The battery of a floating drone slides in from below, and a small catch on the hull's flat underside has to stop it dropping out. Anglers turn it by hand through half a turn, with cold fingers.

Datum: the catch's axis on that underside, y toward the battery. The battery's lower face is flush with the underside, and its edge is 5.5 mm away. The catch turns on a steel sleeve 3 mm across and 2 mm long, held by a screw with a 4.2 mm head. At x = 5.5 mm a sprung 4 mm ball stands out 0.7 mm and presses with 3 to 11 N. Round the axis the underside has a groove of 2.9 mm mean radius, 2.2 mm wide and 1.6 mm deep. Between the centres of its round ends it runs from 60° to 300°, counted from x toward y, and is there for end stops.

The pack weighs 0.27 kg; allow double for jerks, 5.3 N. Keep within 5 mm under the hull. 4,000 a year, used in lake water.

Acetal suits a part that turns wet on steel and rubs past a sprung ball, and it moulds in one piece.

Seen from below, the catch is broad on one side and short on the other. Shut, it reaches 9 mm from the axis, so 3.5 mm lie under the battery. Turned half round, the short side reaches 4.6 mm and clears the battery by 0.9 mm. It is 18 mm wide and 3.8 mm thick, with flanks sloped by 8°.

The hole is 3.2 mm on the 3 mm sleeve. Under the screw's head 1.85 mm of plastic remain against the sleeve's 2 mm, so the screw clamps the sleeve and the catch stays free. The head sinks into a recess.

Two dimples, 0.7 mm deep and opposite each other, take the ball in both positions. A lug 1.4 mm high and 60° long, also between the centres of its round ends, runs in the groove; the 240° groove leaves it 180° and a little play.

The part in CadQuery (millimetres):

```python
"""Battery catch."""

import math
import cadquery as cq

HEAD_ROOM = 4.6
CATCH_SLEEVE = 2
DETENT_R, DETENT_BALL, DETENT_DEPTH, STOP_R, STOP_LUG = 5.5, 4, 0.7, 2.9, 60


def polar(r, degrees, x=0.0, y=0.0):
    """The point at radius r and an angle round (x, y)."""
    a = math.radians(degrees)
    return (x + r * math.cos(a), y + r * math.sin(a))


def catch_stop(width, z0, z1):
    """The arc of the catch's lug."""
    inner, outer = STOP_R - width / 2, STOP_R + width / 2
    start, end = 270 - STOP_LUG / 2, 270 + STOP_LUG / 2
    return (
        cq.Workplane("XY", origin=(0, 0, z0))
        .moveTo(*polar(inner, start))
        .threePointArc(polar(inner, 270), polar(inner, end))
        .tangentArcPoint(polar(outer, end), relative=False)
        .threePointArc(polar(outer, 270), polar(outer, start))
        .tangentArcPoint(polar(inner, start), relative=False)
        .close()
        .extrude(z1 - z0)
    )


# the outline runs round two circles of radius 6 at (-3, 3) and (3, 3), and one of 2.4 at (0, -2.2)
x, y, r = 3, 3, 6
tip_y, tip_r = -2.2, 2.4
side = math.degrees(math.atan2(y - tip_y, x) - math.acos((tip_r - r) / math.hypot(x, y - tip_y)))
side_x, side_y = polar(r, side, x, y)
mid_x, mid_y = polar(r, (90 + side) / 2, x, y)
low_x, low_y = polar(tip_r, side, 0, tip_y)

catch = (
    cq.Workplane("XY")
    .moveTo(-x, y + r)
    .lineTo(x, y + r)
    .threePointArc((mid_x, mid_y), (side_x, side_y))
    .lineTo(low_x, low_y)
    .threePointArc((0, tip_y - tip_r), (-low_x, low_y))
    .lineTo(-side_x, side_y)
    .threePointArc((-mid_x, mid_y), (-x, y + r))
    .close()
    .extrude(-3.8, taper=8)
)
catch = catch.union(catch_stop(2, 0, 1.4))

head_z = 0.15 - CATCH_SLEEVE
catch = catch.cut(cq.Workplane("XY", origin=(0, 0, head_z)).circle(HEAD_ROOM / 2).extrude(-3.8 - head_z))
catch = catch.cut(cq.Workplane("XY").circle(3.2 / 2).extrude(-CATCH_SLEEVE))  # turns on a 3 mm sleeve

# the ball's dimples, shut and open
catch = catch.cut(
    cq.Workplane("XY", origin=(0, 0, DETENT_BALL / 2 - DETENT_DEPTH))
    .pushPoints([(DETENT_R, 0), (-DETENT_R, 0)])
    .sphere(DETENT_BALL / 2)
)

result = catch
```
